This is the body of a small indoor walking robot, 10 a year. Datum: its centre, in the legs' level plane, 77 mm above the floor. 40 mm must stay free below.

- Six removable legs, every 60°. Each ends in a plate 31 mm square with sides tapering 30°, full size 3 mm outside its face. The face is convex, radius 100 mm, its crown 37 mm from the centre.
- At each: four magnets 6.4 × 6.4 mm on a 21 mm square; a board 17.7 × 9.15 × 1.6 mm, front 2.7 mm behind the crown, plugged from above, under a cap 17.7 × 12.9 mm.
- Battery 48 × 26.5 × 19 mm, removable.
- Controller, underside 18.5 mm up, on 4 mm push rivets at 60 × 16 mm.
- Two upright boards 26 × 22 × 1.6 mm, 16 mm either side of the middle, from 10 mm up. Plugs push them with 20 N.
- A leg pulls 76 N and bends 0.56 N m.
- With few legs, the body drags on its belly.

Six sockets with undercut pockets face six ways, and only ten bodies are needed a year, so I print the frame in resin, open side up.

Each socket follows the plate's 30° taper with 0.2 mm of play, which centres a leg as it arrives. The magnet bores are reamed to 6.35 mm for a press fit. They are 6.69 mm deep, so each magnet sits 0.09 mm under the face on 0.2 mm of epoxy, and resin takes the landing. The bores reach 1.5 mm past the wall's back, so a pad 31 mm square and 2.8 mm thick closes them there, with 1.3 mm of resin behind the middle of each. A pad 21 mm square would back only the inner corner of each magnet, and the epoxy could run out into the body.

The battery lies 2.2 mm above the floor, on foam strips that press it up against two hooks, which reach 2 mm over it. The hooks are square underneath, so to remove it the controller comes off and both hooks are drawn aside; an 18 mm hole then lets a finger push it out.

The upright boards stand in slotted posts that rise 45 mm from the floor. Ribs 2 mm thick tie each post to the wall, so only its top 15 mm is free to bend when a plug is pushed in.

Six skids with 4 mm rounded tips reach 26 mm below the datum. That leaves 51 mm to the floor, and the body slides on them instead of on its edges.

The part in build123d (millimetres):

```python
"""Body frame."""

import math
from collections import namedtuple
from build123d import *

LEGS = 6
SLIP = 0.15  # a side, printed pocket round a bought part
FREE = 0.3  # between faces that move past each other
UNREAMED = 0.04  # seats that are reamed are drawn so much small, and print 0.1 to 0.2 smaller still
HOOK = 0.6  # how far a snap hook reaches behind its edge
LEAD_IN = 0.3
FACE_R = 37  # the magnets lie 1 further out: 76 across
SPHERE_R = 100  # mating faces
PLATE = 31
PLATE_CORNER = 5
SOCKET, SOCKET_BACK, SOCKET_RIM, SOCKET_EDGE = 34, -4, 4.2, 1.2
FUNNEL, FUNNEL_Z, PLATE_PLAY = 30, 3, 0.2  # socket and plate slope so many degrees, which centres a leg before its pins touch; the plate is full size from this z
MAGNET_D, MAGNET_L, MAGNET_PITCH = 6.4, 6.4, 21  # grade N52, rated 26 N each; neighbours show opposite poles, so a leg mates at 0 and 180 degrees
MAGNET_SINK = 0.09  # a stepped punch that stops on the face presses each magnet so far under it: the resin lands, and magnets never meet
MAGNET_BED = 0.2  # of epoxy behind it, so that the printed floor of its bore can't hold it proud
MAGNET_DEPTH = MAGNET_SINK + MAGNET_L + MAGNET_BED
MAGNET_BORE = 6.35  # reamed 1/4 inch; the magnets are ground to 0.025
GLUE_RING = (6.7, 2)  # the bore's rear end is wider: the reamer runs out in it, and it takes a ring of epoxy
MAGNET_TILT = math.degrees(math.asin(MAGNET_PITCH / math.sqrt(2) / SPHERE_R))
POCKET, POCKET_CORNER = (18, 13.2), 2  # for board and cap
CAP_TIP = 2
CAP_BARB = (1.8, 1.1, 0.4)  # length, height, reach
BOARD_T = 1.6
BODY_BOARD_Z = -2.7
HEADER_INSET, BOARD_SLIDE = 2.6, 3.75  # a header's pins from the pocket's end; its shell overhangs the board, which is slid home by so much
BODY_HEADER_AT = (0, POCKET[1] / 2 - HEADER_INSET, 0)
SWITCH_WINDOW = (14.4, 4.8, 2.8)  # behind a body board, for its switch: width, top, depth
Header = namedtuple("Header", "pins pitch length width height post hole aside grip")
PORT = Header(4, 2, 9.9, 4.8, 7.6, 0.64, 0.9, 0, 2)
PORT_HEEL = 1.4  # the right-angle header's shell begins so far behind its pins
CORNER_R, DECK_Z, FLOOR_T = 40.5, 10, 2
CORNER_SLOTS = ((2.5, 5, 3), (-6.5, 6, 3))  # z, width, height
SKID_W, SKID_T, SKID_TIP, SKID_Z = 20, 5, 4, -26
FLOOR_Z = FLOOR_T - SOCKET / 2
BAY_ANGLE = -30  # battery, controller and hubs lie along a diagonal
BAY_W, BAY_WALL, BAY_TOP = 28.7, 1.6, -0.5
BATTERY = (48, 26.5, 19)
BATTERY_PAD = (8, 22, 3)
PAD_SQUEEZE = 0.8
BATTERY_Z = FLOOR_Z + BATTERY_PAD[2] - PAD_SQUEEZE
BATTERY_HOOK = (9, 2, 3.5)  # width, reach over the pack, height of its ramp
PUSH_HOLE = 18  # in the floor, for a finger to push the pack out
CONTROLLER_Z = 18.5
RIVET_GRID = (60, 16)
RIVET_HOLE = 4.2
RIVET_L = 5
RIVET_GRIP = 3.2
RIVET_POST_D, RIVET_ROOM = 8.2, 5.8  # under its deck a post is hollow for the rivet's legs
HUB, HUB_Y = (26, 22), 16
HUB_HOLES = (20, 10.5, 2)
HUB_POST, HUB_POST_Z = (4, 5.2), 30
HUB_RIB_T, HUB_RIB_H = 2, (30, 10)  # braces each post against the hub's plugs; height in the post, and in the wall between two magnets
HUB_FINGER = (2.2, 1.5)  # its peg clicks into the hub's lower hole
UP = (Align.CENTER, Align.CENTER, Align.MIN)
DOWN = (Align.CENTER, Align.CENTER, Align.MAX)


def block(xs, ys, zs, mode=Mode.ADD):
    """A box between two x, two y and two z."""
    with Locations(tuple(sum(span) / 2 for span in (xs, ys, zs))):
        Box(*(abs(b - a) for a, b in (xs, ys, zs)), mode=mode)


def both(half):
    return (-half, half)


def seat(plane, d, depth, mouth=LEAD_IN):
    """A hole into the plane, with a lead-in at its mouth."""
    with Locations(plane):
        Cylinder(d / 2, depth, align=DOWN, mode=Mode.SUBTRACT)
        with Locations((0, 0, -mouth)):
            Cone(d / 2, d / 2 + mouth + LEAD_IN, mouth + LEAD_IN, align=UP, mode=Mode.SUBTRACT)


def peg(height, d):
    """A snap peg for a round hole, with a ramp on its -x side."""
    r = d / 2
    with BuildPart() as part:
        with BuildSketch(Plane.XZ):
            Polygon((-r - 0.1, -1), (r + 0.1, -1), (r + 0.1, height), (0, height), (-r - 0.1, -0.1), align=None)
        extrude(amount=r + 0.1, both=True)
        Cylinder(r, 3, mode=Mode.INTERSECT)
    return part.part


def magnet_planes(mate):
    """Where the magnets meet, square to the spherical face; z points into the leg."""
    return [Plane(mate.location * Pos(0, 0, SPHERE_R) * Rot(0, 0, 45 + 90 * k) * Rot(0, -MAGNET_TILT, 0) * Pos(0, 0, -SPHERE_R)) for k in range(4)]


def mating_ball(mate, less=0):
    with BuildPart() as ball:
        with Locations(mate.location * Pos(0, 0, SPHERE_R) * Rot(90, 0, 0)):
            Sphere(SPHERE_R - less)
    return ball.part


def funnel(mate, play, z0, z1):
    """The sloping sides that plate and socket share."""
    with BuildPart() as part:
        for z in (z0, z1):
            grown = play + (z - FUNNEL_Z) * math.tan(math.radians(FUNNEL))
            with BuildSketch(mate.offset(z)):
                RectangleRounded(PLATE + 2 * grown, PLATE + 2 * grown, PLATE_CORNER + grown)
        loft()
    return part.part


def cap_grooves(mate, board_z, pocket):
    """What the barbs of a cap catch in, whichever way round it goes."""
    with BuildPart() as grooves:
        with BuildSketch(mate.offset(board_z)):
            Rectangle(pocket[0] - 2 * (CAP_TIP - SLIP), pocket[1] + 2 * (CAP_BARB[2] + SLIP))
        extrude(amount=math.copysign(CAP_BARB[1] + SLIP, -board_z))
    return grooves.part


BODY_MATE = Plane.YZ.offset(FACE_R)


def socket_cuts():
    """What is hollow in one side of the body."""
    with BuildPart() as cuts:
        add(funnel(BODY_MATE, PLATE_PLAY, -0.5, SOCKET_RIM + 0.2))
        add(mating_ball(BODY_MATE), mode=Mode.INTERSECT)
        with BuildSketch(BODY_MATE.offset(BODY_BOARD_Z - BOARD_T)):
            RectangleRounded(*POCKET, POCKET_CORNER)
        extrude(amount=6)
        add(cap_grooves(BODY_MATE.rotated((90, 0, 0)), BODY_BOARD_Z, POCKET[::-1]))
        back = FACE_R + BODY_BOARD_Z - BOARD_T
        block((back - PORT.width - FREE, back), both(PORT.length / 2 + FREE), (BODY_HEADER_AT[1] - PORT_HEEL - BOARD_SLIDE - FREE, SOCKET))
        block((back - SWITCH_WINDOW[2], back), both(SWITCH_WINDOW[0] / 2), (FREE - POCKET[1] / 2, SWITCH_WINDOW[1]))
        for plane in magnet_planes(BODY_MATE):
            with Locations(plane.offset(-MAGNET_DEPTH)):
                Cylinder((MAGNET_BORE - UNREAMED) / 2, MAGNET_DEPTH + 0.5, align=UP)
                Cylinder(GLUE_RING[0] / 2, GLUE_RING[1], align=UP)
            with Locations(plane.offset(-LEAD_IN)):
                Cone((MAGNET_BORE - UNREAMED) / 2, MAGNET_D / 2 + 2 * LEAD_IN, 2 * LEAD_IN, align=UP)
    return cuts.part


def socket_block():
    """One side of the body: the socket, the pad behind its magnets, and the skid."""
    back = FACE_R + SOCKET_BACK
    with BuildPart() as side:
        with BuildSketch(BODY_MATE.offset(SOCKET_BACK)):
            RectangleRounded(SOCKET, SOCKET, PLATE_CORNER + 1.5)
        extrude(amount=SOCKET_RIM - SOCKET_BACK)
        fillet(side.edges().group_by(Axis.X)[0], SOCKET_EDGE)
        with BuildSketch(BODY_MATE.offset(SOCKET_BACK)):  # the pad is as large as the plate, to close all four magnet bores
            RectangleRounded(PLATE, PLATE, PLATE_CORNER)
        extrude(amount=-2.8)
        with BuildSketch(Plane.YZ.offset(back)) as skid:
            Polygon((-SKID_W / 2, 1 - SOCKET / 2), (0, SKID_Z - 2), (SKID_W / 2, 1 - SOCKET / 2), align=None)
            fillet(skid.vertices().sort_by(Axis.Y)[0], SKID_TIP)
        extrude(amount=SKID_T)
    return side.part


def battery_bay():
    """Side walls with a square hook each, the hubs' slotted posts, ribs and fingers, and the controller's posts."""
    inside, flank, top = BAY_W / 2, BATTERY[1] / 2, BATTERY_Z + BATTERY[2]
    post_x, post_y = HUB[0] / 2 + 0.5, inside + HUB_POST[1] / 2
    hole_z, click = DECK_Z + (HUB[1] - HUB_HOLES[1]) / 2, peg(HOOK + 2 * SLIP, HUB_HOLES[2] - 0.5)
    width, reach, ramp = BATTERY_HOOK
    near, far = flank + SLIP, flank + SLIP + BAY_WALL
    hook = [(near - 0.8, FLOOR_Z), (far + 0.8, FLOOR_Z), (far, FLOOR_Z + 0.8), (far, top + ramp), (near + 0.4, top + ramp),
            (flank - reach, top + 0.5), (flank - reach, top), (near, top), (near, FLOOR_Z + 0.8)]
    in_wall, (at_post, at_wall) = FACE_R + SOCKET_BACK / 2, HUB_RIB_H
    rib = [(post_y, -at_post / 2), (in_wall, -at_wall / 2), (in_wall, at_wall / 2), (post_y, at_post / 2)]
    with BuildPart() as bay:
        for s in (-1, 1):
            for t in (-1, 1):
                block((t * (width / 2 + 1), t * post_x), (s * inside, s * (inside + BAY_WALL)), (FLOOR_Z, BAY_TOP))
            with BuildSketch(Plane.YZ):
                Polygon(*[(s * y, z) for y, z in hook][::s], align=None)
            extrude(amount=width / 2, both=True)
        with BuildSketch(Plane.XY.offset(FLOOR_Z)):
            with GridLocations(2 * post_x, 2 * post_y, 2, 2):
                RectangleRounded(*HUB_POST, 0.6)
        extrude(amount=HUB_POST_Z - FLOOR_Z)
        for s in (-1, 1):
            with BuildSketch(*[Plane.YZ.offset(x) for x in both(post_x)]):
                Polygon(*[(s * y, z) for y, z in rib][::s], align=None)
            extrude(amount=HUB_RIB_T / 2, both=True)
            block(both(HUB[0] / 2 + SLIP), (s * (HUB_Y - SLIP), s * (HUB_Y + BOARD_T + SLIP)), (DECK_Z, HUB_POST_Z), Mode.SUBTRACT)
            with BuildSketch(Plane.YZ):
                with Locations((s * (HUB_Y + BOARD_T / 2), HUB_POST_Z + 0.3)):
                    Rectangle(2.2, 2.2, rotation=45)
            extrude(amount=HUB[0] / 2 + SLIP, both=True, mode=Mode.SUBTRACT)
            for x in both(HUB_HOLES[0] / 2):
                block((x - HUB_FINGER[0] / 2, x + HUB_FINGER[0] / 2), (s * inside, s * (inside + HUB_FINGER[1])), (BAY_TOP, hole_z + 1.5))
                with Locations(Plane((x, s * (inside + HUB_FINGER[1]), hole_z), x_dir=(0, 0, -1), z_dir=(0, s, 0))):
                    add(click)
        with Locations((0, 0, FLOOR_Z)), GridLocations(*RIVET_GRID, 2, 2):
            Cylinder(RIVET_POST_D / 2, CONTROLLER_Z - FLOOR_Z, align=UP)
    return bay.part


def rivet_holes():
    """Through each post's deck into a room that is open toward the bay."""
    deck, room = RIVET_GRIP - BOARD_T, RIVET_L - RIVET_GRIP + 0.6
    with BuildPart() as holes:
        with Locations((0, 0, CONTROLLER_Z)), GridLocations(*RIVET_GRID, 2, 2):
            Cylinder(RIVET_HOLE / 2, deck, align=DOWN)
        with BuildSketch(Plane.XY.offset(CONTROLLER_Z - deck)):
            with GridLocations(*RIVET_GRID, 2, 2):
                Circle(RIVET_ROOM / 2)
            with GridLocations(RIVET_GRID[0] - RIVET_POST_D / 2, RIVET_GRID[1], 2, 2):
                Rectangle(RIVET_POST_D / 2 + 1, 3)
        extrude(amount=-room)
    return holes.part


back = FACE_R + SOCKET_BACK
with BuildPart() as frame:
    with BuildSketch(Plane.XY.offset(-SOCKET / 2)):
        RegularPolygon(FACE_R, LEGS, major_radius=False, rotation=30)
        RegularPolygon(CORNER_R, LEGS, major_radius=False, mode=Mode.INTERSECT)
    extrude(amount=SOCKET / 2 + DECK_Z)
    with BuildSketch(Plane.XY.offset(FLOOR_Z)):
        RegularPolygon(back, LEGS, major_radius=False, rotation=30)
    extrude(amount=SOCKET, mode=Mode.SUBTRACT)
    side, cuts = socket_block(), socket_cuts()
    with PolarLocations(0, LEGS):
        add(side)
    add(battery_bay(), rotation=(0, 0, BAY_ANGLE))
    add(rivet_holes(), rotation=(0, 0, BAY_ANGLE), mode=Mode.SUBTRACT)
    seat(Plane.XY.offset(-SOCKET / 2).reverse(), PUSH_HOLE, FLOOR_T)
    with PolarLocations(0, LEGS):
        add(cuts, mode=Mode.SUBTRACT)
    for z, width, height in CORNER_SLOTS:
        with Locations((0, 0, z)), PolarLocations(CORNER_R - 1, LEGS, start_angle=30):
            Box(8, width, height, mode=Mode.SUBTRACT)

result = frame.part
```
